Each side of our soccer robot needs a bumper between the side wheel and the rear wheel. Datum: robot centre, x right, y rear, in mm; this is the right side, and the left mirrors it.

The bumper lies 39 mm above the floor. It meets M3 pillars at (94.5, -25.8) and (28.4, 88.8). Both stand on a lower deck and can give sideways. At (39.5, 37) and (39.5, 69), 2.9 mm screws come up through the deck below into a board mount above.

An upright battery pack, 32 × 30 in x and y with 2 mm corner radii, passes through this level at (71, 16). The wheels are 45 across with axles 22.5 up, from 77 to 95 out: one along +y, one 30° forward of +x.

Wheels and pack reach 99 from (0, -4); the class allows 110. Another robot rams the bumper inward with 60 N at y = -4. Save every gram. We need four a year.

The rail must be the first thing a ramming robot meets, so its rim has a radius of 103 mm about (0, -4), 4 mm beyond the wheels and inside the 110 allowed. It is 2 mm acetal sheet, laser-cut: tough, light and flat. Turned over, the same shape fits the left side.

The rail wraps three sides of the pack with a 0.5 mm gap, 0.3 mm at the rounded corners. Outside the pack's rear corner it narrows to 9.5 mm. If the front pillar gave no help, 60 N × 35 mm / 30 mm³ would make 70 MPa there, just above the yield of acetal. The pillar takes part of the load, and the pack backs the rail up once the gap closes. This is the spot to test.

Beside each wheel the edge stays 20.5 mm from the axle's line. At this height the wheel is only 15 mm wide each side, so 5 mm is free. Outer corners have 4.5 mm radii. A triangular window behind the pack saves 1.7 g.

The model, in build123d:

```python
"""Side rail. The right rail; turned over, it is the left one. z = 0 is its underside, 39 mm above the floor."""

import math
from build123d import *

M3_HOLE = 3.4
DECK_T = 2
RIM_R, RIM_Y = 103, -4
MOUTH = [(42, -64.5, 14), (59, -76, 1), (62, -110, 0)]  # the ball's opening at the robot's front: x, y, corner radius; right half
CORNER_R = 4.5
LANE_W = 41
PILLAR_R = 97
PILLAR_ANGLES = (47, 77, 163)
RAIL_WINDOW = [(47, 39, 3), (80, 39, 3), (47, 76, 3)]
WHEEL_ANGLES = {"right": 60, "rear": 180, "left": 300}  # from the mouth
CRADLE_AT = 43
PACK_AT = (71, 16)
PACK = (32, 30, 58)
BAY_GAP = 0.5  # between the rail and the pack
BAY_IN, BAY_OUT, BAY_FRONT, BAY_BACK = (PACK_AT[k] + s * (PACK[k] / 2 + BAY_GAP) for k in (0, 1) for s in (-1, 1))
SIDE_RAIL = [(58, -40, 0), (58, BAY_FRONT, 3), (BAY_OUT, BAY_FRONT, 3), (BAY_OUT, BAY_BACK, 3), (36, BAY_BACK, 3), (36, 78, 5), (10, 82, 0), (10, 120, 0), (120, 120, 0), (120, -40, 0)]
DRIVER_AT = (43, 53, 64)
DRIVER_HOLES = ((-16, -2), (16, -2))
MOUNT_T = 7


def lane(angle, along, across=0):
    """Plan position: so far out at that bearing from the mouth, and so far to its side."""
    s, c = math.sin(math.radians(angle)), math.cos(math.radians(angle))
    return along * s + across * c, across * s - along * c


def both(*points):
    """Each point and its twin on the left."""
    return [(s * x, *rest) for x, *rest in points for s in (1, -1)]


def mirrored(half):
    """A whole outline from its right half."""
    return half + [(-x, y, r) for x, y, r in reversed(half)]


def rounded(corners):
    """A face from (x, y, radius) corners."""
    with BuildSketch(mode=Mode.PRIVATE) as outline:
        with BuildLine():
            Polyline([(x, y) for x, y, _ in corners], close=True)
        make_face()
        for x, y, r in corners:
            if r:
                fillet(outline.vertices().sort_by_distance((x, y, 0))[0], r)
    return outline.sketch


def sharp_corners(sketch):
    """The vertices of a sketch's outline at which two edges meet at an angle."""
    edges = sketch.faces().sort_by(SortBy.AREA)[-1].outer_wire().order_edges()
    kinks = [a @ 1 for a, b in zip(edges, [*edges[1:], edges[0]]) if (a % 1).get_angle(b % 0) > 10]
    return [sketch.vertices().sort_by_distance(k)[0] for k in kinks]


PILLARS = [both((lane(a, PILLAR_R)[0], lane(a, PILLAR_R)[1] + RIM_Y)) for a in PILLAR_ANGLES]
SIDE_PILLARS = PILLARS[1] + PILLARS[2]
MOUNT_BOLTS = both(*[(DRIVER_AT[0] - MOUNT_T / 2, DRIVER_AT[1] + x) for x, _ in DRIVER_HOLES])


def deck_disc(notch_from):
    """The round deck with its mouth and a gap for each wheel."""
    with BuildSketch(mode=Mode.PRIVATE) as disc:
        with Locations((0, RIM_Y)):
            Circle(RIM_R)
        add(rounded(mirrored(MOUTH)), mode=Mode.SUBTRACT)
        with Locations(*[Rot(0, 0, a - 90) * Pos(notch_from, 0) for a in WHEEL_ANGLES.values()]):
            Rectangle(RIM_R, LANE_W, align=(Align.MIN, Align.CENTER), mode=Mode.SUBTRACT)
    return disc.sketch


with BuildPart() as rail:
    with BuildSketch() as plan:
        add(deck_disc(CRADLE_AT))
        add(rounded(SIDE_RAIL), mode=Mode.INTERSECT)
        with Locations(Rot(0, 0, WHEEL_ANGLES["right"] - 90)):
            Rectangle(2 * RIM_R, RIM_R, align=(Align.MIN, Align.MAX), mode=Mode.SUBTRACT)
        fillet(sharp_corners(plan), CORNER_R)
        add(rounded(RAIL_WINDOW), mode=Mode.SUBTRACT)
    extrude(amount=DECK_T)
    with Locations(*SIDE_PILLARS[::2], *MOUNT_BOLTS[::2]):
        Hole(M3_HOLE / 2)

result = rail.part
```
